The flight electronics lie on the drone's flat top deck and need a lid against rain and dust. Heights are from the deck, positions from its centre.

Four threaded M4 posts, 30 mm high, stand at (±101, ±112). The lid rests on them. On top of it, at the same four points, 2 mm spacers carry a battery tray with 3.8 kg of packs, which see 3 g in a hard landing. Water drains from the tray onto the lid.

The tallest unit below is 22 mm high. A foam strip, 3 mm thick and 5 mm wide, is bonded to the deck; its inner edge measures 220 x 246 mm. A 2.5 mm lead enters over the strip at x = 30 on the +y side, and a 3 mm lead at y = −40 on the +x side. Power sockets begin at y = 138. Both aerials are outside. 100 a year.

A shallow pan turned upside down does the job in one piece, with silicone in its corners, seams and notches: the roof sheds the water, and four walls reach down to the foam. At 100 a year I laser-cut and bend it from 0.91 mm 5052-H32, which takes the 1 mm inside radius without cracking.

The plan is 224 x 250 mm, so the rim lands on the strip, with its outer face 2 mm out from the strip's inner edge. The pan is 29 mm high. With its roof on the 30 mm posts, the rim ends 1.9 mm above the deck and sinks about a third into the foam.

The batteries' weight goes straight through the sheet into the posts at four 4.5 mm holes, so the roof doesn't bend under it. The roof has four more openings, where the bends stop short of its corners: each is 1.9 mm square, and about 1 mm square of it lies over the inside. Two notches, 4 mm wide and 4.5 mm deep, let the leads in just above the foam. The walls meet at the corners with a narrow seam.

The bent sheet alone isn't tight: rain gets in at the corners, and dust and spray round the leads, whose notches stand open 3.4 mm above the foam. So I seal it with neutral-cure silicone, which gives off no acid to corrode the electronics. It fills the four corner openings and the full height of the seams, and cures, before the lid is fitted; it closes the notches round the leads afterwards. Whenever the lid comes off, the silicone in the notches has to be cut and renewed.

CAD program (build123d, mm):

```python
"""Avionics cover. Drawn upside down: z = 0 is the roof's outer face, and the walls rise from it. It is turned over about y to be fitted, so x changes sign.
Neutral-cure silicone fills its corner openings and seams before that, and closes the notches round the leads afterwards."""

from build123d import *

UP = (Align.CENTER, Align.CENTER, Align.MIN)


def corners(x, y):
    return [(x, y), (-x, y), (-x, -y), (x, -y)]


CLEAR = {2.5: 2.9, 3: 3.4, 4: 4.5, 5: 5.5}
PAN_W = 224
PAN_L = 250
PAN_T = 0.91
PAN_R = 1
PAN_SEAM = 0.1
COVER_H = 29
DECK_POST = (101, 112)
COVER_NOTCH, COVER_NOTCH_X, COVER_NOTCH_Y = (4, 4.5), 30, -40  # for the leads of the two receivers


def pan(height):
    """A floor with four walls bent up from it, which meet at the corners."""
    outer = PAN_R + PAN_T
    with BuildPart() as part:
        Box(PAN_W - 2 * outer, PAN_L - 2 * outer, PAN_T, align=UP)
        for plane, across, along in ((Plane.XZ, PAN_W, PAN_L), (Plane.YZ, PAN_L, PAN_W)):
            with BuildSketch(plane) as channel:
                with Locations((0, height)):
                    RectangleRounded(across, 2 * height, outer)
                    RectangleRounded(across - 2 * PAN_T, 2 * (height - PAN_T), PAN_R, mode=Mode.SUBTRACT)
                    Rectangle(across, height, align=(Align.CENTER, Align.MIN), mode=Mode.SUBTRACT)
            extrude(amount=along / 2 - outer, both=True)
            with BuildSketch(plane):
                with Locations((0, outer)), GridLocations(across - PAN_T, 0, 2, 1):
                    Rectangle(PAN_T, height - outer, align=(Align.CENTER, Align.MIN))
            extrude(amount=along / 2 - PAN_T - PAN_SEAM, both=True)
        with Locations(*corners(*DECK_POST)):
            Hole(CLEAR[4] / 2)
    return part.part


with BuildPart() as cover:
    add(pan(COVER_H))
    with Locations((-COVER_NOTCH_X, PAN_L / 2, COVER_H), (-PAN_W / 2, COVER_NOTCH_Y, COVER_H)):
        Box(COVER_NOTCH[0], COVER_NOTCH[0], 2 * COVER_NOTCH[1], mode=Mode.SUBTRACT)

result = cover.part
```
